At the butt of a folding tool's handle, one pin carries the tools' bush and a swinging locking bail. From the front it passes a 1.2 mm bail eye, a 3.2 mm wooden cover, a 1.5 mm plate, a bush 11.7 mm long, a second plate, a second cover and the other bail eye. The bores are 5 mm or more, except that the rear plate's 5 mm hole has two flats 4.3 mm apart. An M3 x 6 screw with a 7.2 mm head closes the rear end, over a spring washer; a fixed 0.9 mm is allowed for the washer and the varnish on both covers. The screw must tighten fully without clamping bail or wood. Tools load the pin sideways with 560 N. Outdoors; 60,000 a year.

The stack adds up to 23.5 mm. A shank of 24.4 mm leaves exactly the 0.9 mm for washer and varnish, provided the screw seats on the pin's own end. Then the screw can be tight while the bail still feels only the washer.

The pin is cold headed from 304, 4.9 mm across, with a domed head 7.2 mm wide and 1.8 mm high. The pin carries the sideways load: even if the flatted, threaded section in the rear plate, about 10.6 mm², took all 560 N, its mean shear would be only 53 MPa. Bending is the harder case. With the load at the middle of the bush, no help from the bush and 13.2 mm between the middles of the plates, the moment is 560 x 13.2 / 4 = 1,850 Nmm. That gives 160 MPa in the solid 4.9 mm shank, still below the 205 MPa or so at which even annealed 304 yields.

To keep the pin from spinning while the screw is turned, the last 7.3 mm has two flats, 4.2 mm apart, which key into the rear plate. They start 0.5 mm before that plate.

The end is drilled and tapped M3, with thread to 7 mm deep for the 6 mm screw. A counterbore of 3.1 by 0.7 mm clears the screw's unthreaded neck, so its head really does seat.

The model, in CadQuery:

```python
"""Axle."""

import math

import cadquery as cq

PLAY = 0.025
SHAFT_PLAY = 0.1
PLATE_T, SCALE_T = 1.5, 3.2
AXLE_HEAD = (7.2, 1.8)
HEAD_RIM = 0.4
AXLE_D = 5
BREAK = 0.3
AXLE_FLATS = 4.2  # key the axle in the rear plate while its screw is tightened
AXLE_MOUTH = (3.1, 0.7)  # clears the end screw's unthreaded neck, so that its head seats
END_SCREW_D = 3
END_PITCH = 0.5
END_SCREW_L = 6
WASHER_ROOM = 0.9
LATCH_T = 1.2
TOOL_T = 2
DRIVER_T = 4
DIVIDER_T = 0.5
LAYERS = [TOOL_T, DIVIDER_T, DRIVER_T, DIVIDER_T, TOOL_T, DIVIDER_T, TOOL_T]
ROOM = sum(LAYERS) + PLAY * (len(LAYERS) + 1)
LINER_Z = ROOM / 2 + PLATE_T
FACE_Z = LINER_Z + SCALE_T
AXLE_L = 2 * (FACE_Z + LATCH_T) + WASHER_ROOM
FLATS_L = AXLE_L - LATCH_T - FACE_Z - ROOM / 2 + 0.5

head_r, head_h = AXLE_HEAD[0] / 2, AXLE_HEAD[1]
shaft_r = (AXLE_D - SHAFT_PLAY) / 2

# The dome is a spherical cap above the head's rim
cap_h = head_h - HEAD_RIM
dome_r = (head_r**2 + cap_h**2) / (2 * cap_h)
half_angle = math.asin(head_r / dome_r) / 2
dome_mid = (dome_r * math.sin(half_angle), head_h - dome_r * (1 - math.cos(half_angle)))

axle = (
    cq.Workplane("XZ")
    .moveTo(0, -AXLE_L)
    .lineTo(shaft_r - BREAK, -AXLE_L)
    .lineTo(shaft_r, -AXLE_L + BREAK)
    .lineTo(shaft_r, 0)
    .lineTo(head_r, 0)
    .lineTo(head_r, HEAD_RIM)
    .threePointArc(dome_mid, (0, head_h))
    .close()
    .revolve(360, (0, 0, 0), (0, 1, 0))
)

# Threaded hole for the end screw
axle = (
    axle.faces("<Z")
    .workplane(origin=(0, 0, -AXLE_L))
    .cboreHole(END_SCREW_D, AXLE_MOUTH[0], AXLE_MOUTH[1], END_SCREW_L + 1)
    .faces("<Z")
    .workplane(origin=(0, 0, -AXLE_L))
    .hole(END_SCREW_D - END_PITCH, END_SCREW_L + 3)
)

# Flats
flat_y = (AXLE_FLATS + AXLE_D) / 2
flats = (
    cq.Workplane("XY", origin=(0, 0, -AXLE_L))
    .pushPoints([(0, flat_y), (0, -flat_y)])
    .rect(2 * AXLE_D, AXLE_D)
    .extrude(FLATS_L)
)

result = axle.cut(flats)
```
